Lid of the gear case that spins, lifts and swings a robot's mop. Datum: motor axis at the lid's inner face; x toward the mop, heights upward, mm.
- Motor: 24.4 diameter, 6.4 face boss, two M3 holes at y ±8.5.
- Case: rim radius 14 at the motor, 18 at x 18, 21.8 at x 40.8, 22.8 at the mop; 2.2 screws at (25,±17.5) (52,±19.5). Two 3 mm gear pins stand 1.5 proud at x 18 and 40.8.
- Mop shaft at x 64.8: a 6802 bearing (24 × 15 × 5). Its spindle rises to 21.5, with a 14 mm cross pin turning at height 19.
- The unit swings 36° about the motor axis in a fixed ring, heights 10.3 to 15.3, bore 28.35 narrowing 1.2° a side.
- A pinion, module 1, 13 teeth, shift +0.25, drives the swing from 24.5 mm away, on the mop's side (on the x axis at mid-swing), below the ring; 0.5 N m peak.
- Splash water. 600,000 a year.

One moulding holds motor, bearing and swing teeth, so their distances come from a single tool. It is PA6-GF30, because the swing puts 0.5/0.018 = 28 N on one tooth and the bearing seat must stay round.

The plate is 2 mm thick. A sleeve round the motor, 28.4 mm at its foot and 14 mm high, doubles as the pivot; it tapers 1.2° like the ring and has 0.3 mm of play. Seven teeth of a 36-tooth gear stand at its foot, 8 mm high. They span 66°, enough for the 36° swing.

The bearing sits in a 28 mm boss. Above it a closed tower, 16 mm wide inside at its foot, clears the cross pin and keeps splashes off the spindle.

The first gear pin has a round hole and locates the case. The second has a slot with 0.2 mm each way, so that small errors in pitch don't jam the lid.

CAD program (CadQuery, mm):

```python
"""Mop plate. z points down into the gear case, so heights above the lid's inner face are negative z."""

from math import acos, atan2, cos, degrees, dist, pi, radians, sin, tan
import cadquery as cq

WALL = 2
DRAFT = 0.6
PIN_PRESS = 0.03
LEAD_IN = 0.4
CLEAR = {2: 2.3, 2.2: 2.5, 2.9: 3.3, 3: 3.3, 3.5: 3.9}
BOSS = {2.2: 4.8, 2.9: 6.2, 3.5: 7.4}
MOTOR_PINION, FIRST_WHEEL = (0.6, 12, 0.3), (0.6, 48, -0.3)
SMALL_PINION, SECOND_WHEEL, OUTPUT_WHEEL = (0.8, 12, 0.3), (0.8, 45, -0.3), (0.8, 48, -0.3)
SWING_SECTOR = (1, 36, -0.25)
BACKLASH = 0.14  # of the module


def centres(a, b):
    return a[0] * (a[1] + b[1]) / 2


FIRST_X = centres(MOTOR_PINION, FIRST_WHEEL)
SECOND_X = FIRST_X + centres(SMALL_PINION, SECOND_WHEEL)
ARM = SECOND_X + centres(SMALL_PINION, OUTPUT_WHEEL)
CASE_H = 11
LONG_CASE = [(0, 14), (FIRST_X, 18), (SECOND_X, 21.8), (ARM, 22.8)]  # x, radius
LONG_SCREWS = [(25, 17.5), (25, -17.5), (52, 19.5), (52, -19.5)]
PIN_D, PIN_L = 3, 14
PIN_PLAY = 0.2  # each way, in a cover's slot
PIN_SEAT = (PIN_L - CASE_H) / 2
MOTOR_D = 24.4
MOTOR_HOLES = 17
MOTOR_BOSS_D = 6.4
SLEEVE_D = 28.4
SLEEVE_L = 14
SLEEVE_DRAFT = 1.2
LIFT_TUBE_D = 15
MOP_SPINDLE_TOP = -21.5
SECTOR_H = 8


def polar(r, angle, centre=(0, 0)):
    return centre[0] + r * cos(radians(angle)), centre[1] + r * sin(radians(angle))


def belt(circles):
    """The outline of a belt drawn anticlockwise round circles (x, y, r)."""
    pairs = list(zip(circles, [*circles[1:], circles[0]]))
    normals = [degrees(atan2(b[1] - a[1], b[0] - a[0]) - acos((a[2] - b[2]) / dist(a[:2], b[:2]))) for a, b in pairs]
    outline = cq.Workplane("XY").moveTo(*polar(circles[0][2], normals[0], circles[0]))
    for (a, b), n, following in zip(pairs, normals, [*normals[1:], normals[0]]):
        turn = (following - n) % 360
        outline = outline.lineTo(*polar(b[2], n, b))
        outline = outline.threePointArc(polar(b[2], n + turn / 2, b), polar(b[2], n + turn, b))
    return outline.close()


def case_outline(stations):
    circles = [(x, 0, r) for x, r in stations]
    return belt(circles + circles[-2:0:-1])


def root_radius(gear):
    module, count, shift = gear
    return module * (count / 2 - 1.25 + shift)


def teeth(gear, span, z):
    """A sector of involute teeth of 20 degrees, numbered from the one centred on +x; span is (first, last)."""
    module, count, shift = gear
    base, root, tip = module * count / 2 * cos(radians(20)), root_radius(gear), module * (count / 2 + 1 + shift)
    involute = lambda angle: tan(angle) - angle
    half = lambda r: degrees((pi / 2 + 2 * shift * tan(radians(20)) - BACKLASH / 2) / count + involute(radians(20)) - involute(acos(min(base / r, 1))))
    radii, pitch = (base, (base + tip) / 2, tip), 360 / count
    outline = cq.Workplane("XY", origin=(0, 0, z)).moveTo(0, 0)
    for k in range(span[0], span[1] + 1):
        rising, falling = [[polar(r, k * pitch + way * half(r)) for r in radii] for way in (-1, 1)]
        outline = (
            outline.lineTo(*polar(root, k * pitch - half(base)))
            .lineTo(*rising[0])
            .threePointArc(rising[1], rising[2])
            .lineTo(*falling[2])
            .threePointArc(falling[1], falling[0])
            .lineTo(*polar(root, k * pitch + half(base)))
        )
    return outline.close()


def taper(length, draft=DRAFT):
    """What one wall loses to draft over that length."""
    return length * tan(radians(draft))


def cone(d, z0, z1, draft=DRAFT, x=0):
    """A round solid of diameter d at z0 that narrows by the draft on its way to z1."""
    height = abs(z1 - z0)
    way = cq.Vector(0, 0, 1 if z1 > z0 else -1)
    return cq.Workplane(obj=cq.Solid.makeCone(d / 2, d / 2 - taper(height, draft), height, cq.Vector(x, 0, z0), way))


ORIGIN = [(0, 0)]
MOTOR_SCREWS = [(0, MOTOR_HOLES / 2), (0, -MOTOR_HOLES / 2)]

# The lid of a gear case, with the motor's sleeve and face holes
plate = (
    case_outline(LONG_CASE)
    .extrude(-WALL)
    .pushPoints(LONG_SCREWS)
    .circle((BOSS[2.2] + 0.4) / 2)
    .extrude(-WALL)
    .pushPoints(ORIGIN)
    .circle((SLEEVE_D + 1.2) / 2)
    .extrude(-WALL)
    .union(cone(SLEEVE_D, -WALL, -WALL - SLEEVE_L, SLEEVE_DRAFT))
    .cut(cone(MOTOR_D + 0.1 + 2 * taper(SLEEVE_L), -WALL - SLEEVE_L, -WALL))
    .pushPoints(ORIGIN)
    .circle((MOTOR_BOSS_D + 0.1) / 2)
    .cutBlind(-WALL)
    .pushPoints(MOTOR_SCREWS)
    .circle(CLEAR[3] / 2)
    .cutBlind(-WALL)
    .pushPoints(LONG_SCREWS)
    .circle(CLEAR[2.2] / 2)
    .cutBlind(-WALL)
)

# The first gear pin locates it; the second stands in a slot
seat = PIN_D - PIN_PRESS
plate = (
    plate.pushPoints([(FIRST_X, 0)])
    .circle(seat / 2)
    .cutBlind(-PIN_SEAT - 0.05)
    .pushPoints([(SECOND_X, 0)])
    .slot2D(2 * PIN_PLAY + seat, seat)
    .cutBlind(-PIN_SEAT - 0.05)
)

swing_sector = (
    teeth(SWING_SECTOR, (-3, 3), -WALL)
    .extrude(-SECTOR_H)
    .pushPoints(ORIGIN)
    .circle((SLEEVE_D - 1) / 2)
    .cutBlind(-SECTOR_H)
)
plate = plate.union(swing_sector).union(cone(28, -WALL, -7, x=ARM))

# A cap over the raised spindle
tower_d = LIFT_TUBE_D + 1
tower_top = MOP_SPINDLE_TOP - 0.4 - 0.1
plate = plate.union(cone(tower_d + 3.2, -WALL, tower_top - 1.1, x=ARM)).cut(cone(tower_d, 0, tower_top, 1, x=ARM))

plate = (
    plate.pushPoints([(ARM, 0)])
    .circle((24 - 0.04) / 2)
    .cutBlind(-5)  # 6802 bearing
    .pushPoints([(ARM, 0)])
    .circle(20 / 2)
    .cutBlind(-5.4)
    .cut(cone(24 + 2 * LEAD_IN, 0, -LEAD_IN - 0.1, 45, x=ARM))
)

result = plate
```
